- Job: second compound gear in a micro servo's reduction train.
- Datum: top of the Ø2.0 collar that carries it, z up, mm. It turns freely on the Ø1.4 brass shaft above that collar.
- Both mates share one axis, 6.0 away toward -x; pressure angle 22.5°.
- Input: 9-tooth, module 0.25 pinion, z = -0.2 to 1.0; ratio 39:9.
- Output: 30-tooth, module 0.3 wheel, face from z = 1.1 to 3.0.
- Below, a wheel's top face lies at z = -0.2. Above, the servo's output gear starts at z = 3.2 and turns at another speed.
- Wall round it at radius 5.15, closing in slightly upward.
- About 850 rpm; at stall 3.9 N in and 12 N out.
- Greased, indoor and outdoor air. Yearly need: 500,000.

Two wheels on the neighbouring axis leave a slot from z = -0.2 to 1.1 for this gear's own wheel. It is 0.9 mm thick and starts at the collar, which leaves 0.2 mm free on each side. Its 39 teeth reach a radius of 5.03 mm, just inside the wall.

The upper pinion has ten teeth and carries 12 N at stall, which bends them at about 45 MPa. With the notch at the root and the thin rim, the acetal teeth of this train see up to 66 MPa at stall, at the edge of yield, and a third of that in steady work. The gear is moulded in acetal, which is stiff and slides well on brass. Between root and bore there is 0.57 mm of plastic. The pinion runs up to z = 3.1, past its mate's face, and leaves 0.1 mm of end play under the output gear.

The bore is 1.44 mm, with 0.04 mm of play. One mould half forms both rings of teeth and the bore. The gate breaks off inside a 0.3 mm well in the underside, clear of the wheel that passes below.

The part in CadQuery (millimetres):

```python
"""Second gear. Turns on the potentiometer's shaft, between its collar and the output gear."""

from math import atan, cos, hypot, pi, radians, sin, sqrt, tan
import cadquery as cq

DECK_Z = 15.6
END_PLAY = 0.1
RUN_PLAY = 0.04
MESH_2 = (0.25, 9, 39, 1.33, 0.6)
MESH_3 = (0.3, 10, 30, 1.35, 0.55)
PRESSURE_ANGLE, SHIFT, BACKLASH, TIP_CLEAR = 22.5, 0.4, 0.1, 0.15  # the last three in modules
WHEEL_GAP_TAPER = 0.55  # a wheel's gaps narrow to this share below the involute, so that its teeth spread at the root
FACE_1 = 0.7
FACE_2 = 0.9
FACE_3 = 1.9
WHEEL_GAP = 0.2
THRUST_H = 0.2
BORE_LEAD = 0.15
GATE_R, GATE_WELL_D, GATE_WELL_DEEP, GATE_WELL_DRAFT = 2.2, 1.8, 0.3, 30  # a well under the wheel takes the gate's vestige
GEAR_1_Z = DECK_Z + THRUST_H
GEAR_2_Z = GEAR_1_Z + FACE_1 + WHEEL_GAP
GEAR_3_Z = GEAR_2_Z + FACE_2 + WHEEL_GAP
GEAR_4_Z = GEAR_3_Z + FACE_3 + WHEEL_GAP
POT_SHAFT_D = 1.4


def polar(r, angle):
    return (r * cos(angle), r * sin(angle))


def gear_outline(module, teeth, tip, mate_teeth, mate_tip, shift, first_tooth, gap_taper=1.0):
    """Involute flanks as far down as the mate's tips reach, then a full round root; one tooth points to first_tooth (degrees)."""
    alpha, pitch_r, mate_r, step = radians(PRESSURE_ANGLE), module * teeth / 2, module * mate_teeth / 2, 2 * pi / teeth
    base_r, tip_r, root_r = pitch_r * cos(alpha), pitch_r + tip * module, pitch_r - (mate_tip + TIP_CLEAR) * module
    at_base = (pi / 2 + 2 * shift * tan(alpha) - BACKLASH / 2) / teeth + tan(alpha) - alpha
    reach = sqrt((mate_r + mate_tip * module) ** 2 - (mate_r * cos(alpha)) ** 2)
    first, last = max(0, (pitch_r + mate_r) * sin(alpha) - reach) / base_r, sqrt(tip_r**2 - base_r**2) / base_r
    rolls = [first + (last - first) * sqrt(k / 5) for k in range(6)]
    flank = [(base_r * hypot(1, roll), at_base - roll + atan(roll)) for roll in rolls]
    form_r, gap = flank[0][0], step / 2 - flank[0][1]
    pull_r = (4 * root_r - form_r * cos(gap)) / (3 * cos(gap_taper * gap))
    root = [(form_r, -gap), (pull_r, -gap_taper * gap), (pull_r, gap_taper * gap), (form_r, gap)]
    outline = cq.Workplane("XY")
    for k in range(teeth):
        mid = radians(first_tooth) + k * step
        rise = [polar(r, mid - half) for r, half in flank]
        fall = [polar(r, mid + half) for r, half in reversed(flank)]
        outline = (
            outline.spline(rise)
            .threePointArc(polar(tip_r, mid), fall[0])
            .spline(fall)
            .bezier([polar(r, mid + step / 2 + aside) for r, aside in root])
        )
    return outline.close()


def pinion_outline(mesh, toward):
    """A tooth points toward the wheel that it drives."""
    module, pinion, wheel, pinion_tip, wheel_tip = mesh
    return gear_outline(module, pinion, pinion_tip, wheel, wheel_tip, SHIFT, toward)


def wheel_outline(mesh, toward, inward=0.0):
    """A gap points toward the pinion that drives it; inward moves tips, flanks and roots toward the axis."""
    module, pinion, wheel, pinion_tip, wheel_tip = mesh
    return gear_outline(module, wheel, wheel_tip - inward, pinion, pinion_tip + inward, -SHIFT - inward, toward + 180 / wheel, WHEEL_GAP_TAPER)


height, bore_r = GEAR_4_Z - END_PLAY - GEAR_2_Z, (POT_SHAFT_D + RUN_PLAY) / 2
pinion = pinion_outline(MESH_3, 180).extrude(height - FACE_2).translate((0, 0, FACE_2))
gate_well = cq.Workplane("XY").moveTo(GATE_R, 0).circle(GATE_WELL_D / 2).extrude(GATE_WELL_DEEP, taper=GATE_WELL_DRAFT)

result = (
    wheel_outline(MESH_2, 180)
    .extrude(FACE_2)
    .union(pinion)
    .cut(gate_well)
    .faces("<Z")
    .workplane(origin=(0, 0, 0))
    .cskHole(2 * bore_r, 2 * bore_r + BORE_LEAD, 60)
)
```
